Air at up to 1.0 MPa drives this part along a 63 mm bore at up to 500 mm/s, 3,000 cylinders being built a year. Its front face bears on a magnet holder and its rear face, 13 mm behind, must stop flat on the barrel's floor, where air enters within 31 mm of the axis; the rod passes through it, with a 13.96 mm seat that ends 8 mm behind the front face and an M12 end beyond, and a round nut 20 mm across clamps it with about 10 kN at a plane 9.5 mm behind the front face. It carries a double-acting seal for a 63 × 53 × 4.5 mm groove and a split wear ring, 63 × 60 × 3.8 mm, and must not leak along the rod.

Low moving mass and easy turning favour aluminium 6061-T6 bar. The bare metal is 62 mm across, so that the wear ring, not the piston, touches the bore.

Two outer grooves share the 13 mm length: 4.5 mm for the seal and 4 mm for the wear ring, with lands of 1.5 mm before, between and behind them. Grooves and 14 mm bore are cut in one chucking, so they run true to each other. A small gland at the front of the bore, 16.4 mm across and 2 mm deep, takes an O-ring that seals the rod.

The nut sinks into a 20.2 mm seat, 3.5 mm deep. It presses on about 142 mm², so 10 kN gives some 70 MPa, which the alloy bears.

The rear face is dished by 0.5 mm out to 46 mm diameter. Only the outer ring meets the floor, and incoming air spreads under the piston at once instead of pushing on a small spot.

The part in CadQuery (millimetres):

```python
"""Piston."""

import cadquery as cq

BORE = 63
CORD_GROOVE = 2
CORD_DEPTH = 1.2
EDGE = 0.5
PISTON_D = 62
DISH_D = 46
DISH = 0.5
PISTON_L, PISTON_BORE, LAND = 13, 14, 1.5
SEAL_ROOT_D, SEAL_W, WEAR_ROOT_D, WEAR_W = 53, 4.5, 60, 4
CUSHION_D = 20
CUSHION_SUNK = 3.5


def section(points):
    """The half section of a round piece, from points (along the axis, diameter)."""
    return cq.Workplane("XZ").polyline([(d / 2, a) for a, d in points]).close()


def band(start, width, inner, outer):
    return [(start, inner), (start, outer), (start + width, outer), (start + width, inner)]


PISTON_OUTSIDE = [(0, PISTON_D - 0.6), (0.3, PISTON_D), (PISTON_L - 0.3, PISTON_D), (PISTON_L, PISTON_D - 0.6)]
NUT_SINK_D = CUSHION_D + 0.2
PISTON_DISH = [(PISTON_L, DISH_D + 2 * DISH), (PISTON_L - DISH, DISH_D), (PISTON_L - DISH, NUT_SINK_D + 2 * EDGE), (PISTON_L - DISH - EDGE, NUT_SINK_D),
               (PISTON_L - CUSHION_SUNK, NUT_SINK_D), (PISTON_L - CUSHION_SUNK, PISTON_BORE)]
PISTON_GLAND = [(0, PISTON_BORE + 2 * CORD_DEPTH + 0.6), (0.3, PISTON_BORE + 2 * CORD_DEPTH), (CORD_GROOVE, PISTON_BORE + 2 * CORD_DEPTH), (CORD_GROOVE, PISTON_BORE)]
PISTON_GROOVES = [(LAND, SEAL_W, SEAL_ROOT_D), (2 * LAND + SEAL_W, WEAR_W, WEAR_ROOT_D)]

piston = section([*PISTON_OUTSIDE, *PISTON_DISH, *PISTON_GLAND[::-1]]).revolve(360, (0, 0), (0, 1))
for start, width, root in PISTON_GROOVES:
    piston = piston.cut(section(band(start, width, root, BORE)).revolve(360, (0, 0), (0, 1)))

result = piston
```
